- First gear of a drive unit: takes the motor's shaft and drives a large gear 65 mm away.
- Mating gear: 84 teeth, normal module 1.25, helix 13.8 degrees left-handed, profile shift −0.6. The pinion has 17 teeth. The gear's face lies from z = −29.5 to −15.5.
- Motor shaft: DIN 5480 W 16 x 1 x 14, entering from above.
- Bearings: 16002 (15 bore) from z = −38.5 to −30.5; 16004 (20 bore) from −14 to −6. Above the second, a seal sleeve of 20 bore is pressed on.
- 3000 rpm; 4.8 Nm steady, 12.6 in a start, 23 in an emergency stop.
- Runs in oil, which must not reach the motor.
- 2,000 a year.

A 16 mm spline has to fit inside a 17-tooth pinion, so the wall between them decides the design. A profile shift of +0.6 matches the gear's −0.6 and raises the tooth roots to a radius of 10.13. Without it they would lie at 9.38, below the 20 mm journal.

With the shift, the hob runs out freely over that journal. About 1.9 of wall remains under the teeth, round the broach's chip groove. There 23 Nm makes only some 25 MPa of shear.

The bore is blind, so oil can't pass to the motor. Its mouth is countersunk to 18 to guide the shaft in.

The teeth run from −30 to −14, a little past the gear's face at both ends. The steel is 16MnCr5: turned from bar, hobbed, broached and case hardened, with both journals ground for a light press fit.

The model, in CadQuery:

```python
"""Motor pinion. Right-handed. It takes a motor shaft to DIN 5480 W 16 x 1 x 14."""

from math import acos, atan, cos, degrees, pi, radians, sin, tan
import cadquery as cq

shaft_x = 65  # this pinion's axis to the large gear's
lead_in = 0.5
input_tight = 0.012
input_boss_top = -30.5
gear_module, pinion_teeth, gear_teeth, gear_shift, gear_backlash = 1.25, 17, 84, 0.6, 0.06
helix = degrees(acos(gear_module * (pinion_teeth + gear_teeth) / (2 * shaft_x)))
bearing_16002, bearing_16004 = (15, 32, 8), (20, 42, 8)
lower_input_z = input_boss_top - bearing_16002[2]
upper_input_z = -14
pinion_bottom, pinion_shoulder_d, pinion_end = input_boss_top + 0.5, 19, 1
motor_spline, motor_spline_end, spline_mouth_d, chip_room_d, chip_room_end = (16, 1, 14), -14, 18, 16.4, -17.5  # DIN 5480 N 16 x 1 x 14, 9H


def polar(radius, angle):
    return radius * cos(angle), radius * sin(angle)


def slope(length, angle):
    return length * tan(radians(angle))


def tip_radius(module, teeth, helix_angle=0.0, shift=0.0):
    return module * (teeth / 2 / cos(radians(helix_angle)) + 1 + shift)


def tooth_gap(module, teeth, helix_angle=0.0, shift=0.0, backlash=0.0):
    """The first gap of a hobbed gear, 20 degrees, seen along its axis; a tooth stands on +x.
    Its left and right sides as points from the root up, and the middle of its top."""
    lean = cos(radians(helix_angle))
    pitch_r, pressure = module * teeth / 2 / lean, atan(tan(radians(20)) / lean)
    base_r, tip_r = pitch_r * cos(pressure), tip_radius(module, teeth, helix_angle, shift) + 0.1
    root_r, thick = pitch_r - module * (1.25 - shift), module * (pi / 2 + 2 * shift * tan(radians(20))) / lean - backlash
    low = max(base_r, root_r + 0.25 * module)

    def half_gap(r):
        roll = acos(base_r / r)
        return pi / teeth - (thick / 2 / pitch_r + tan(pressure) - pressure - tan(roll) + roll)

    root = [(root_r, 0.45 * half_gap(low)), (root_r + 0.3 * (low - root_r), 0.85 * half_gap(low))]
    flank = [(r, half_gap(r)) for r in (low + (tip_r - low) * share for share in (0, 0.2, 0.55, 1))]
    middle = pi / teeth
    left, right = ([polar(r, middle + side * turn) for r, turn in root + flank] for side in (1, -1))
    return left, right, polar(tip_r, middle)


def hobbed(start, end, module, teeth, helix_angle, shift=0.0, backlash=0.0):
    """What the hob takes away between two heights; the tooth on +x starts at the lower one."""
    twist = degrees(tan(radians(helix_angle)) * 2 * cos(radians(helix_angle)) / (module * teeth))
    left, right, top = tooth_gap(module, teeth, helix_angle, shift, backlash)
    length = end - start + 0.4
    first = (
        cq.Workplane("XY", origin=(0, 0, start - 0.2))
        .spline(left[2:])
        .threePointArc(top, right[-1])
        .spline(right[:1:-1])
        .spline(right[2::-1] + left[:3])
        .close()
        .twistExtrude(length, twist * length, combine=False)
        .val()
    )
    return cq.Compound.makeCompound(
        [first.rotate((0, 0, 0), (0, 0, 1), 360 * k / teeth - 0.2 * twist) for k in range(teeth)]
    )


def din_5480_flanks(size, module, teeth, count=2):
    """The 30 degree involute flanks of a DIN 5480 hub, in turn round the bore, each as count + 1 points."""
    pitch_r, pressure, minor, major = module * teeth / 2, radians(30), size / 2 - module, size / 2 + 0.05 * module
    space = pi * module / 2 + (size - module * (teeth + 1.1)) * tan(pressure) + 0.04

    def half_space(r):
        roll = acos(pitch_r * cos(pressure) / r)
        return space / 2 / pitch_r + tan(pressure) - pressure - tan(roll) + roll

    radii = [minor + (major - minor) * k / count for k in range(count + 1)]
    return [[polar(r, 2 * pi * k / teeth + side * half_space(r)) for r in radii[::-side]] for k in range(teeth) for side in (-1, 1)]


def motor_pinion_outline():
    """Outside from the foot up, then the bore from the mouth down. The upper journal is under the teeth's roots, so that the hob runs out over it."""
    tip, lower, upper = tip_radius(gear_module, pinion_teeth, helix, gear_shift), (bearing_16002[0] + input_tight) / 2, (bearing_16004[0] + input_tight) / 2
    shoulder, mouth, minor, chips = pinion_shoulder_d / 2, spline_mouth_d / 2, motor_spline[0] / 2 - motor_spline[1], chip_room_d / 2
    outside = [(0, lower_input_z), (lower - lead_in, lower_input_z), (lower, lower_input_z + lead_in), (lower, input_boss_top), (shoulder, input_boss_top), (shoulder, pinion_bottom), (tip, pinion_bottom),
               (tip, upper_input_z), (upper, upper_input_z), (upper, pinion_end - lead_in), (upper - 0.3, pinion_end)]
    inside = [(mouth, pinion_end), (minor, pinion_end - slope(mouth - minor, 55)), (minor, motor_spline_end), (chips, motor_spline_end), (chips, chip_room_end), (minor, chip_room_end),
              (minor, chip_room_end - 1), (0, chip_room_end - 1)]
    return outside, inside


outside, inside = motor_pinion_outline()
pinion = cq.Workplane("XZ").polyline(outside + inside).close().revolve(360, (0, 0, 0), (0, 1, 0))
pinion = pinion.cut(hobbed(pinion_bottom, upper_input_z, gear_module, pinion_teeth, helix, gear_shift, gear_backlash))

flanks = din_5480_flanks(*motor_spline)
spline = cq.Workplane("XY", origin=(0, 0, motor_spline_end)).moveTo(*flanks[0][0])
for flank, following in zip(flanks, flanks[1:] + flanks[:1]):
    spline = spline.threePointArc(flank[1], flank[2]).lineTo(*following[0])
pinion = pinion.cut(spline.close().extrude(pinion_end - motor_spline_end))

result = pinion
```
